A floor washer's handle is a 26 mm aluminium tube that plugs into the body and comes out at the press of a pin. Design the socket, made as two halves that close round the tube. The datum is the tube's lower end, on its axis.

- The tube goes in 130 mm. Its 6 mm spring pin faces rearward at 96 mm and stands 5 mm out, its end rounded by 1.2 mm.
- An electrical socket hangs below: a 20 mm flange from −1.5 to 0, and under it a 16 mm waist, 2.7 mm long.
- The rear shell offers six bosses for ST2.9 screws, 2.5 mm behind the axis, at 19.5 mm each side, heights 4, 53 and 65 mm. At each height a rib, hollowed to 31.25 mm across, cradles your rear half. Above that nothing supports you.
- Stay within 27 mm each side and 20 mm front and rear.

Worst loads: 100 N across the grip, 380 mm above your mouth, and 118 N of pull on the pin. We need 600,000 halves a year.

The 100 N makes 38 N m at the mouth. Over 130 mm of tube that presses with about 290 N at the bottom and 390 N at the top, in a sleeve with only 2.5 mm of wall. That asks for glass-filled nylon.

I make the two halves alike, so one mould serves both. Each is half a sleeve, bored 26.2 mm, with flat flanges 48 mm across. Six screws pass through both flanges into the shell. They end 65 mm below the mouth, where the tube would prise the halves apart, so two more screws clamp them 15 mm below the top. Each half has one pilot boss and one clearance hole there, and they match when one half is turned round.

The pin bears in a 6.3 mm hole through a thickened boss. The boss is 4.4 mm long, but the pin's rounded end leaves 3.7 mm to bear, so 118 N gives about 5.3 MPa, still little for this nylon. At the foot, a 16.1 mm lip enters the electrical socket's waist and traps it as the halves close.

The part in FreeCAD (millimetres):

```python
"""Tube socket. One of two like halves, drawn on the +y side of the tube's axis; each takes one of the two screws that clamp their top. The tube's lower end, the brief's datum, lies at z = 530."""

import math
import FreeCAD as App
import Part
from FreeCAD import Vector

WALL = 2.5  # shells
RIB_DRAFT = 0.6  # ribs, bosses and bores
PILOT = 2.3
CLEAR = 3.3
BOSS = 6.2


def tan(degrees):
    return math.tan(math.radians(degrees))


def both(places):
    """These places, and their mirror images across x = 0."""
    return [(side * p[0], *p[1:]) for p in places for side in (1, -1)]


RELEASE_Z = 626
SOCKET_Z, SOCKET_LEVELS, SOCKET_X, CLAMP_Z = (526, 660), (534, 583, 595), 19.5, 645
SOCKET_SCREWS = both([(SOCKET_X, z) for z in SOCKET_LEVELS])
TUBE_D = 26
TUBE_BOTTOM = SOCKET_Z[0] + 4


def point(axis, u, v, w):
    """The point at w along that axis; u and v are the other two coordinates, in the order x, y, z."""
    return Vector(*{"x": (w, u, v), "y": (u, w, v), "z": (u, v, w)}[axis])


def post(axis, at, d, start, end, draft=RIB_DRAFT):
    """A round pin or hole, d across at start. It narrows toward end by draft, or widens if that is negative."""
    base, way = point(axis, at[0], at[1], start), point(axis, 0, 0, end - start)
    high = abs(end - start)
    if draft:
        return Part.makeCone(d / 2, d / 2 - high * tan(draft), high, base, way)
    return Part.makeCylinder(d / 2, high, base, way)


def turned(axis, at, profile):
    """A profile of (radius, place along the axis), revolved about the axis through at."""
    corners = [point(axis, at[0] + radius, at[1], place) for radius, place in profile]
    face = Part.Face(Part.makePolygon(corners + corners[:1]))
    return face.revolve(point(axis, at[0], at[1], 0), point(axis, 0, 0, 1), 360)


def boss(axis, at, face, root, d=BOSS):
    """A screw boss from its face back to the wall that it stands on."""
    return post(axis, at, d, face, root, -RIB_DRAFT)


def pilot(axis, at, face, floor, d=PILOT):
    """The cored hole in a boss, with a lead-in."""
    way = math.copysign(1, floor - face)
    return turned(axis, at, [(0, face - way * 0.2), (d / 2 + 0.35, face - way * 0.2), (d / 2 + 0.35, face), (d / 2 + 0.04, face + way * 0.5),
                             (d / 2 + 0.04 - abs(floor - face) * tan(0.55), floor), (0, floor)])


(low, high), r = SOCKET_Z, TUBE_D / 2 + 0.1

shell = post("z", (0, 0), 2 * (r + WALL), low - 1, high + 1, 0)
plate = Part.makeBox(48, WALL, CLAMP_Z + 5 - low, Vector(-24, 0, low))
plate = plate.makeFillet(3, [e for e in plate.Edges if e.BoundBox.YLength > WALL / 2])
half = shell.fuse(plate).removeSplitter()

# the +y side, with drafted ends
side = Part.Face(Part.makePolygon([
    Vector(-30, 0, low),
    Vector(-30, 20, low + 20 * tan(RIB_DRAFT)),
    Vector(-30, 20, high - 20 * tan(RIB_DRAFT)),
    Vector(-30, 0, high),
    Vector(-30, 0, low),
])).extrude(Vector(60, 0, 0))
half = half.common(side).removeSplitter()

half = half.fuse([
    post("y", (0, RELEASE_Z), 10.4, r, r + 4.4),  # the tube's spring pin bears in this
    boss("y", (-SOCKET_X, CLAMP_Z), 9.5, 1),
]).removeSplitter()

# the tube's bore, on a drafted floor
space = Part.Face(Part.makePolygon([
    Vector(-30, 20, TUBE_BOTTOM),
    Vector(-30, -1, TUBE_BOTTOM - 21 * tan(RIB_DRAFT)),
    Vector(-30, -1, high + 9),
    Vector(-30, 20, high + 9),
    Vector(-30, 20, TUBE_BOTTOM),
])).extrude(Vector(60, 0, 0))
bore = post("z", (0, 0), 2 * r, low, high + 2, 0).common(space)

half = half.cut(post("z", (0, 0), 16.1, low - 2, high, 0)).cut(bore)
half = half.cut([
    post("z", (0, 0), 20.3, TUBE_BOTTOM - 1.5, TUBE_BOTTOM + 1, 0),
    post("y", (0, RELEASE_Z), 6.3, 10, 20, 0),
    pilot("y", (-SOCKET_X, CLAMP_Z), 0, 8),
    *[post("y", at, CLEAR, -1, 4, 0) for at in (*SOCKET_SCREWS, (SOCKET_X, CLAMP_Z))],
])

result = half.removeSplitter()
Part.show(result)
```
